The owner picks a pool cleaner's mode with a sliding switch on its front. Its electronics sit behind a sealed wall, so the slider only carries a magnet past them. Datum: slot centre, z = 0 on the inner face of the front cover, z outward; mm.

- Slot: 49 × 11, with the cover's wall in front.
- Three settings: knob at x −20.5, 0 and 20.5, each to be felt. The slot's ends stop the knob 0.5 further on.
- Behind, a polycarbonate housing has rails at y −9.1 and 7.2, and its face at z −3.4. The lower rail has a V notch for each setting, 0.9 deep.
- Magnet, 6 across and 2 thick: 7 to the left of the knob's centre and 2.8 above it.
- A foam friction ring, 5.6 bore, 13 across, 2 thick, is carried too.
- The slot must stay covered in every setting. Room: x ±70.
- Wet, sandy; 50,000 a year.

Covering the slot sets the length. The knob moves 21 mm each way and half the slot is 24.5, so the plate has to reach 45.5 mm from the middle. It reaches 46. It is 2.1 mm thick, which leaves 1.3 mm to the housing, and runs between the rails with 0.2 mm a side.

Acetal slides well on polycarbonate and makes a good spring, so the click is moulded in. A slit frees an arm 2 mm thick, with a tooth 14 mm from its root. Between notches the rail pushes the tooth back by 0.8 mm: a strain of 3 × 2 × 0.8 / (2 × 14²) = 1.2%, and about 3 N.

The knob is 7 × 10.2 mm and stands 6 mm high. It is hollow from behind, so it doesn't sink. Two bosses on the back take the magnet and the friction ring as press fits. The injection gate is at the end of the plate, where the cover hides it.

CAD program (CadQuery, mm):

```python
"""Slider. z = 0 is the face that runs behind the slot; the knob points along z."""

import math
import cadquery as cq

DRAFT = 0.6
SLOT_LENGTH = 49
SLOT_HEIGHT = 11
KNOB = 7
MAGNET, MAGNET_AT, RING_X = (6, 2), (-7, 2.8), -20  # on the slider
SLIDER_EDGES, DETENT_ARM, DETENT = (-8.9, 7), 14, 1


def lean(height, degrees=DRAFT):
    return abs(height) * math.tan(math.radians(degrees))


def post(at, d, length):
    """A round boss or pocket, d across, from its root along z."""
    return cq.Workplane("XY", origin=at).circle(d / 2).extrude(length)


def brick(xs, ys, zs):
    size = [b - a for a, b in (xs, ys, zs)]
    return cq.Workplane("XY", origin=(xs[0], ys[0], zs[0])).box(*size, centered=False)


def slab(xs, ys, zs, radius, draft=DRAFT):
    """A rib, pad or pocket: xs by ys at the first z, drawn in toward the second."""
    sections = []
    for z in zs:
        inset = lean(z - zs[0], draft)
        section = (
            cq.Sketch()
            .rect(xs[1] - xs[0] - 2 * inset, ys[1] - ys[0] - 2 * inset)
            .vertices()
            .fillet(radius - inset)
        )
        sections.append(section.moved(cq.Location((sum(xs) / 2, sum(ys) / 2, z))))
    return cq.Workplane("XY").placeSketch(*sections).loft(ruled=True)


low, back = SLIDER_EDGES[0], -2.1
slider = slab((-SLOT_LENGTH + 3, SLOT_LENGTH - 3), SLIDER_EDGES, (back, 0), 2).union(
    slab((-KNOB / 2, KNOB / 2), (-SLOT_HEIGHT / 2 + 0.4, SLOT_HEIGHT / 2 - 0.4), (0, 6), 2.2, 2)
)

# bosses for the magnet and the friction ring, and a spring arm whose tooth clicks into each setting
tooth = (
    cq.Workplane("XY", origin=(0, 0, back))
    .polyline([(-DETENT - 0.4, low + 0.2), (-0.2, low - DETENT), (0.2, low - DETENT), (DETENT + 0.4, low + 0.2)])
    .close()
    .extrude(-back)
)
slider = (
    slider.union(post((*MAGNET_AT, back), MAGNET[0] + 2.1, -1))
    .union(post((RING_X, 0, back), 6.1, -1))
    .union(tooth)
    .cut(brick((-3.2, DETENT_ARM), (low + 2, low + 3.2), (back, 0)))
    .cut(brick((-3.2, -2), (low - 1, low + 2.5), (back, 0)))
    .cut(slab((-1.7, 1.7), (-3.2, 3.2), (back, 4), 1))
    .cut(post((*MAGNET_AT, back - 1), MAGNET[0] - 0.1, MAGNET[1]))
)

result = slider
```
